Two rotors of a 2.1 kg quadcopter turn anticlockwise seen from above, and each needs this propeller: 10,000 a year. It is 254 mm across. It sits on a grooved metal seat 14 mm in diameter and is clamped by an M5 nut with an 11.8 mm flange, 7.1 mm high, on a 5 mm shaft that stands 16 mm above the seat. At full thrust it lifts 36 N at 13,200 rpm, taking 0.62 N m. At the height of the blade tips the nearest fixed thing is the battery's balance plug, 144 mm from the axis. Grass and grit will hit it.

Thrust of 36 N from a fixed diameter asks for blade area, so I use three broad blades. I mould them in PA6-GF30, whose glass keeps thin blades stiff and whose nylon stands knocks.

Each blade is 22.5 mm wide at 37 mm radius and narrows to 4 mm at the tip. Its angle falls from 27° to 9.5°, since the outer parts move faster. The section has a round nose, 5% camber and a trailing edge of about 0.6 mm, which the plastic can fill.

Outside the hub a blade weighs about 4.6 g with its centre 54 mm out, so at 13,200 rpm it pulls with 475 N. Over the 40 mm² where it leaves the hub that is 12 MPa. Thrust adds bending, so the blade leaves the hub already about 17 mm wide and 3.1 mm thick; a spin test must prove it.

The hub is 8 mm high, which leaves the nut its full thread. Six pockets from below keep its walls thin and even.

The part in build123d (millimetres):

```python
"""Propeller CCW."""

import math
from build123d import *

DRAFT = 0.6
HUB_D, HUB_H, HUB_BORE, HUB_DRAFT, BLADES, CAMBER, TRAIL_LAND = 17, 8, 5.1, 1, 3, 0.05, 0.6
HUB_POCKET_D, HUB_POCKET_H = 2.8, 6
BLADE_ROWS = [(3, 12, 20, 3.2, 5.9, 5.4), (9, 17.5, 21, 3.1, 6.9, 8), (17, 20.5, 25, 2.9, 8.4, 9.8), (26, 22, 27, 2.7, 9.5, 10.5), (37, 22.5, 26, 2.5, 10, 10.7),
              (48, 22.3, 23.5, 2.3, 9.8, 10.7), (59, 21.5, 21, 2.1, 9.4, 10.5), (70, 20, 19, 1.9, 8.8, 10.2), (81, 18.3, 16.5, 1.7, 8.2, 9.7),
              (92, 16.2, 14.5, 1.5, 7.7, 8.9), (103, 13.8, 13, 1.3, 7.3, 7.8), (113, 11.3, 11.5, 1.1, 6.9, 6.3), (121, 8.5, 10.5, 0.9, 6.5, 4.4),
              (127, 4, 9.5, 0.8, 6, 1.6)]
AEROFOIL = [(0.02, 0.39), (0.1, 0.78), (0.3, 1), (0.65, 0.7), (1, 0)]  # shares of the chord and of the thickness, as NACA's four-digit sections
STANDING = (Align.CENTER, Align.CENTER, Align.MIN)


def turned(point, degrees):
    c, s = math.cos(math.radians(degrees)), math.sin(math.radians(degrees))
    return point[0] * c - point[1] * s, point[0] * s + point[1] * c


def lean(depth, degrees=DRAFT):
    """How far a drafted face draws in over that depth."""
    return depth * math.tan(math.radians(degrees))


def outline(points, radius=0):
    """A polygon with rounded corners."""
    anticlockwise = sum(a[0] * b[1] - b[0] * a[1] for a, b in zip(points, [*points[1:], points[0]])) > 0
    with BuildSketch() as shape:
        Polygon(*(points if anticlockwise else points[::-1]), align=None)
        if radius:
            fillet(shape.vertices(), radius)
    return shape.sketch


def mean_line(row, share):
    """A place (y, z) on a blade's cambered mean line, at that share of the chord from the leading edge."""
    _, chord, pitch, _, height, lead = row
    run, drop = turned((chord * share, 0), pitch)
    return Vector(lead - run, height - drop + 4 * CAMBER * chord * share * (1 - share))


def blade_section(row):
    """A round nose, a hollow underside and a thin trailing edge."""
    nose, thickness = mean_line(row, 0), row[3]
    back, face = ([mean_line(row, share) + Vector(0, way * (thickness * part + TRAIL_LAND * share) / 2) for share, part in AEROFOIL] for way in (1, -1))
    steps = [math.sqrt(share) for share, _ in AEROFOIL]
    with BuildSketch(Plane.YZ.offset(row[0])) as section:
        with BuildLine():
            add(Edge.make_spline([*back[::-1], nose, *face], parameters=[*(-step for step in steps[::-1]), 0, *steps]))
            Line(face[-1], back[-1])
        make_face()
    return section.sketch


waist = HUB_D / 2 - lean(HUB_H / 2, HUB_DRAFT)
with BuildPart() as blade:
    loft([blade_section(row) for row in BLADE_ROWS])
with BuildPart() as propeller:
    revolve(Plane.XZ * outline([(HUB_BORE / 2, 0), (waist, 0), (HUB_D / 2, HUB_H / 2), (waist, HUB_H), (HUB_BORE / 2, HUB_H)]), Axis.Z)
    with PolarLocations(0, BLADES):
        add(blade.part)
    with PolarLocations((HUB_D + HUB_BORE) / 4, 2 * BLADES, start_angle=90 / BLADES):  # cored from below
        Cone(HUB_POCKET_D / 2, HUB_POCKET_D / 2 - lean(HUB_POCKET_H), HUB_POCKET_H, align=STANDING, mode=Mode.SUBTRACT)

result = propeller.part
```
